In a dry tube of 203 mm bore, 176 mm at the far end, one such plate closes each end of a stack of 175 mm round battery modules, and the one next to the lid also carries the switchgear. From the stack's centre, with x to one side: three M6 rods at 78 mm radius (90°, 210°, 330°) clamp it with 290 N each; a live 8 mm pole stands at the centre; a 5 mm return lead passes at x = −36; six 3 mm sense leads lie side by side in a groove, 24 mm wide, that begins at x = −72. The switchgear, 0.34 kg in all, has pairs of M3 screws spaced along x: 52 mm about (0, 45) and (49, 0), 98 mm about (0, −42), 32 mm about (55, 26), 38 mm about (−55, 22). The plates serve at 50 V, four a year.

Live poles and leads pass through this plate, so it must insulate. Acetal does, and it holds M3 threads, which spares loose nuts beside a battery. It is laser-cut from 10 mm sheet, then drilled and tapped.

The disc is 175 mm across like the modules, which leaves 14 mm to the tube all round, and 0.5 mm in its narrow end. A 30 mm hole keeps 11 mm between the pole and its edge. A 10 mm hole passes the return lead, and the edge is cut away 24 mm wide from x = −72, so the sense leads run straight on.

The rods' 6.6 mm holes lie where the clamping force passes straight through the thickness, so the plate hardly bends. Ten millimetres gives the M3 screws more than twice their diameter of thread.

Both ends use the same plate. The far one simply leaves its M3 threads empty, which saves a second drawing and set-up.

The model, in build123d:

```python
"""Battery shelf."""

import math
from build123d import *

PACK_D = 175
PACK_ROD_R = 78
PACK_RODS = (90, 210, 330)
PACK_HOLE = 10
PACK_LEAD_X = -36
SENSE_WAY_X = -72
SENSE_WAY_W = 24
SHELF_T = 10
SHELF_HOLE = 30
CONTACTOR, CONTACTOR_AT = (44, 36, 48), [(0, 45, -1)]
FUSE, FUSE_AT = (44, 22, 24), [(49, 0, -1)]
PROTECTOR, PROTECTOR_AT = (90, 36, 20), [(0, -42, -1)]
CHARGE_GUARD, CHARGE_GUARD_AT = (24, 20, 20), [(55, 26, -1)]
PRECHARGER, PRECHARGER_AT = (30, 22, 20), [(-55, 22, -1)]
MODULE_EAR = 8
PITCH = {3: 0.5, 4: 0.7, 5: 0.8, 6: 1, 8: 1.25, 10: 1.5, 12: 1.75}
CLEAR = {3: 3.4, 4: 4.5, 5: 5.5, 6: 6.6, 8: 9, 10: 11, 12: 13.5}
UP = (Align.CENTER, Align.CENTER, Align.MIN)


def sin(degrees):
    return math.sin(math.radians(degrees))


def cos(degrees):
    return math.cos(math.radians(degrees))


def polar(radius, degrees):
    return radius * cos(degrees), radius * sin(degrees)


def plain(at, along, d, depth, countersink=None):
    hole = {"at": tuple(at), "along": tuple(along), "d": d, "depth": depth}
    return hole | {"countersink": countersink} if countersink else hole


def tapped(at, along, thread, depth, pitch=None):
    """A thread of that depth; the drill goes three pitches further."""
    pitch = pitch or PITCH[thread]
    hole = plain(at, along, round(thread - pitch + 0.01, 1), depth + 3 * pitch) | {"tap": thread, "tap_depth": depth}
    return hole if pitch == PITCH.get(thread) else hole | {"pitch": pitch}


def drill(holes):
    """Cuts the holes from the piece that is being built."""
    cutters = []
    for hole in holes:
        r, depth = hole["d"] / 2, hole["depth"]
        rim = [(r, -0.5), (r, depth)]
        if "tap" in hole:
            rim = [(hole["tap"] / 2, -0.5), (hole["tap"] / 2, hole["tap_depth"]), (r, hole["tap_depth"]), (r, depth)]
        if "countersink" in hole:
            rim = [(hole["countersink"] / 2 + 4, -4), (r, hole["countersink"] / 2 - r), (r, depth)]
        section = Face(Wire.make_polygon([(x, 0, z) for x, z in [(0, rim[0][1]), *rim, (0, depth)]]))
        cutters.append(Plane(hole["at"], z_dir=hole["along"]) * Solid.revolve(section, 360, Axis.Z))
    add(cutters, mode=Mode.SUBTRACT)


def bore(x, y, z, d, height):
    """Cuts a flat-bottomed round hole upward from z."""
    with Locations((x, y, z)):
        Cylinder(d / 2, height, align=UP, mode=Mode.SUBTRACT)


def module_screws(size, places):
    """(x, y, side) of the two screws of each module."""
    return [(x + way * (size[0] + MODULE_EAR) / 2, y, side) for x, y, side in places for way in (-1, 1)]


SHELF_MODULES = [("Main contactor", CONTACTOR, CONTACTOR_AT), ("Main fuse", FUSE, FUSE_AT), ("Battery protector", PROTECTOR, PROTECTOR_AT),
                 ("Charge guard", CHARGE_GUARD, CHARGE_GUARD_AT), ("Precharger", PRECHARGER, PRECHARGER_AT)]
SHELF_SCREWS = [screw for _, size, places in SHELF_MODULES for screw in module_screws(size, places)]


def thread_holes(screws, thickness):
    return [tapped((x, y, thickness), (0, 0, -1), 3, thickness + 1) for x, y, _ in screws]


SHELF_HOLES = thread_holes(SHELF_SCREWS, SHELF_T) + [plain((*polar(PACK_ROD_R, a), SHELF_T), (0, 0, -1), CLEAR[6], SHELF_T + 1) for a in PACK_RODS]


def sense_way(height):
    with Locations((SENSE_WAY_X, 0, 0)):
        Box(PACK_D / 2, SENSE_WAY_W, height, align=(Align.MAX, Align.CENTER, Align.MIN), mode=Mode.SUBTRACT)


with BuildPart() as shelf:
    Cylinder(PACK_D / 2, SHELF_T, align=UP)
    sense_way(SHELF_T)
    bore(0, 0, 0, SHELF_HOLE, SHELF_T)
    bore(PACK_LEAD_X, 0, 0, PACK_HOLE, SHELF_T)
    drill(SHELF_HOLES)

result = shelf.part
```
